Four small guide rollers keep a sliding carriage central between two steel channels. Each needs a holder, 480 a year.

Datum is the roller's vertical axis, at the roller's lower end. The roller is 26 in diameter, and its tread is centred 6.3 up. Its 10 mm stud points down 23, the last 12 threaded M10 × 1 for a nut 5 high.

The channel's web is 13.4 from the axis on one side. The carriage's side plate, 20 thick, is 26.6 away on the other, and its far side can be reached with a tool. Packing of 2, give or take a little, goes between plate and holder to set the roller. A larger wheel turns in the same gap, 40 from the axis along the channel.

The web presses the roller toward the plate with up to 3 kN. The holder must come off for a new roller.

The load presses the holder against the carriage, so a small block with a flat foot is enough. I laser-cut it from 15 mm S355. With the 5 mm nut that uses 20 of the 23 mm stud.

The foot lies 24.6 from the roller's axis, which leaves 2 for packing. The other end stops at 11, inside the roller's 13 radius, so the roller touches the web and the holder does not. At 60 wide it stays 10 from the larger wheel.

The stud's hole is reamed to 10 H7, because a loose stud would rock. Two M8 threads, 34 apart, run 20 deep into the foot for screws from the carriage's far side.

The tread sits 6.3 above the block, so the load also tilts it about its top edge. The screws lie 7.5 below that edge and take 3,000 × 6.3 / 7.5 / 2 = 1.3 kN each, little for M8.

CAD program (OpenSCAD, mm):

```openscad
// Roller lug.

$fn = 96;

THICK = 20;                  // plate that carries wheels and rollers
LEG_Y = 410;
RAIL_H = 50;
RAIL_T = 15;
SHIM_T = 2;                  // shims of 0 to 4 are picked to suit each welded frame
SIDE_ROLLER = [10, 26, 12];  // KR 26: stud, outside, width
SIDE_LUG = [60, 15];
SIDE_LUG_PITCH = 34;
CARRIAGE_Y = LEG_Y - RAIL_H - 5 - THICK;
SIDES = [1, -1];

SIDE_ROLLER_Y = LEG_Y - RAIL_T - SIDE_ROLLER[1] / 2 - 0.4;
SIDE_LUG_FOOT = CARRIAGE_Y + THICK + SHIM_T - SIDE_ROLLER_Y;

width = SIDE_LUG[0];
t = SIDE_LUG[1];
foot = SIDE_LUG_FOOT;
top = 11;
corner_r = 8;
eps = 0.01;

module profile() {
    hull() {
        translate([-width / 2, foot])
            square([width, 1]);
        for (s = SIDES)
            translate([s * (width / 2 - corner_r), top - corner_r])
                circle(r = corner_r);
    }
}

difference() {
    translate([0, 0, -t])
        linear_extrude(height = t)
            profile();

    // roller stud
    translate([0, 0, -t - eps])
        cylinder(d = SIDE_ROLLER[0], h = t + 2 * eps);

    // blind screw holes in the foot
    for (s = SIDES)
        translate([s * SIDE_LUG_PITCH / 2, foot - eps, -t / 2])
            rotate([-90, 0, 0])
                cylinder(d = 8, h = 20 + eps);
}
```
